A vertical ball-screw axis has its motor at the top, inside a housing. Your part carries the motor and also stops the slide at its upper end.

Datum: the housing's back wall, on which the part stands, with the screw's axis 29 mm in front of it. From behind the wall come four countersunk M4 screws at ±7 and ±17 mm from the axis plane, entering by 6 mm; a 3 mm dowel on that plane locates the part.

The motor is a 57 mm stepper: 38.1 mm pilot, four M5 screws on a 47.14 mm square, entering by 7 mm, torque 1.2 N m. Its shaft passes down to a coupling. A bumper with an M4 stud 6 mm long faces down, 24.5 mm beside the axis and level with it. If homing fails, the drive presses the slide on it with 675 N.

The housing leaves 76 mm of width and 60 mm in front of the wall. On the side away from the bumper, a home switch begins 30 mm from the axis plane. 200 a year.

The bumper, not the motor, sizes this part. Pressed with 675 N at 29 mm from the wall, the plate bends at its foot with 19.6 N m.

A plain plate, 58 × 58 × 8 mm, milled from 6061-T6, is enough. At the foot the stress is 19,600 / (58 × 8² / 6) = 32 N/mm². Beside the motor's bore one leg, 17 mm wide, may carry it all: 675 × 15 / (17 × 8² / 6) = 56 N/mm², still low. The four M4 screws sit in the middle of the 8 mm edge. Prying over 4 mm, they share 19,600 / 4 = 4.9 kN, or 1.2 kN each. They must be tightened properly. The bumper stands 24.5 mm aside, so it also turns the foot on the wall, with 675 × 24.5 = 16.5 N m. Across an outer screw that is 16,500 × 17 / (2 × 7² + 2 × 17²) = 415 N; with a quarter of the 675 N it makes 584 N, which an M4 bears easily.

The motor's pilot sits in a 38.2 mm bore with a lead-in, which centres the shaft on the screw and lets it through to the coupling. Eight millimetres also holds the motor screws' 7 mm and the bumper's stud.

Threads in the foot are 7.2 mm deep. The dowel is pressed in 4 mm, so the mount returns to the same place after service. One dowel leaves it free to turn; the screws' countersunk heads square it.

The model, in build123d:

```python
"""Z motor mount. x points up along the screw, from the housing's lower end; y points to the bumper's side; z points away from the wall, whose face is at z = 8."""

import itertools
from build123d import *

PX = (1, 0, 0)
PY = (0, 1, 0)
NZ = (0, 0, -1)


def pm(half, middle=0):
    """Two places, one on each side of a middle."""
    return [middle - half, middle + half]


PITCH = {3: 0.5, 4: 0.7, 5: 0.8, 6: 1, 8: 1.25}
TIGHT, EASY, DOWEL_LEAD = -0.02, 0.02, 0.3  # reamed holes against their dowels, and the lead-in
PAD = 8
MOTOR_HOLES = 23.57
PILOT = 38.1
Z_DOWEL_IN = 4
SCREW_Z = 37
BEARING_AT = 145
BEARING_L = 15
BEARING_SCREWS = pm(7)
MOUNT_AT = 193
MOUNT_T = 8
MOUNT_HALF = 29
MOUNT_SCREWS = pm(7) + pm(17)
Z_BUMPER_Y = (30, 24.5)


def frame(origin, x, z):
    return Location(Plane(origin=origin, x_dir=x, z_dir=z))


def spots(way, xs, ys, zs):
    """A place at each crossing of the coordinates, on a face that looks along way."""
    lists = [v if isinstance(v, list) else [v] for v in (xs, ys, zs)]
    return [frame(p, PY if way[0] else PX, way) for p in itertools.product(*lists)]


def along_x(sketch, start, end, mode=Mode.ADD):
    extrude(Plane.YZ.offset(start) * sketch, end - start, dir=PX, mode=mode)


def rounded(x, y, w, h, r):
    with BuildSketch() as sketch:
        with Locations((x, y)):
            RectangleRounded(w, h, r)
    return sketch.sketch


def holes(places, d, depth):
    with Locations(*places):
        Cylinder(d / 2, depth, align=(Align.CENTER, Align.CENTER, Align.MAX), mode=Mode.SUBTRACT)


def tapped(places, m, depth):
    """Blind threads; the tap drill goes three pitches further."""
    holes(places, m, depth)
    holes(places, round(m - PITCH[m], 1), depth + 3 * PITCH[m])


def lead_in(places, d, size=0.5):
    with Locations(*places):
        Cone(d / 2, d / 2 + size, size, align=(Align.CENTER, Align.CENTER, Align.MAX), mode=Mode.SUBTRACT)


def dowel_holes(places, d, depth, fit=EASY):
    holes(places, d + fit, depth)
    lead_in(places, d + fit, DOWEL_LEAD)


def z_back_screws(z):
    return spots(NZ, BEARING_AT + BEARING_L / 2, BEARING_SCREWS, z), spots(NZ, MOUNT_AT + MOUNT_T / 2, MOUNT_SCREWS, z)


top = MOUNT_AT + MOUNT_T
with BuildPart() as mount:
    along_x(rounded(0, SCREW_Z, 2 * MOUNT_HALF, 2 * (SCREW_Z - PAD), 2), MOUNT_AT, top)
    holes(spots(PX, top, 0, SCREW_Z), PILOT + 0.1, MOUNT_T)  # NEMA 23 flange
    lead_in(spots(PX, top, 0, SCREW_Z), PILOT + 0.1)
    holes(spots(PX, top, pm(MOTOR_HOLES), pm(MOTOR_HOLES, SCREW_Z)), 5, MOUNT_T)
    holes(spots(PX, top, Z_BUMPER_Y[1], SCREW_Z), 4, MOUNT_T)
    tapped(z_back_screws(PAD)[1], 4, 7.2)
    dowel_holes(spots(NZ, MOUNT_AT + MOUNT_T / 2, 0, PAD), 3, Z_DOWEL_IN, TIGHT)

result = mount.part
```
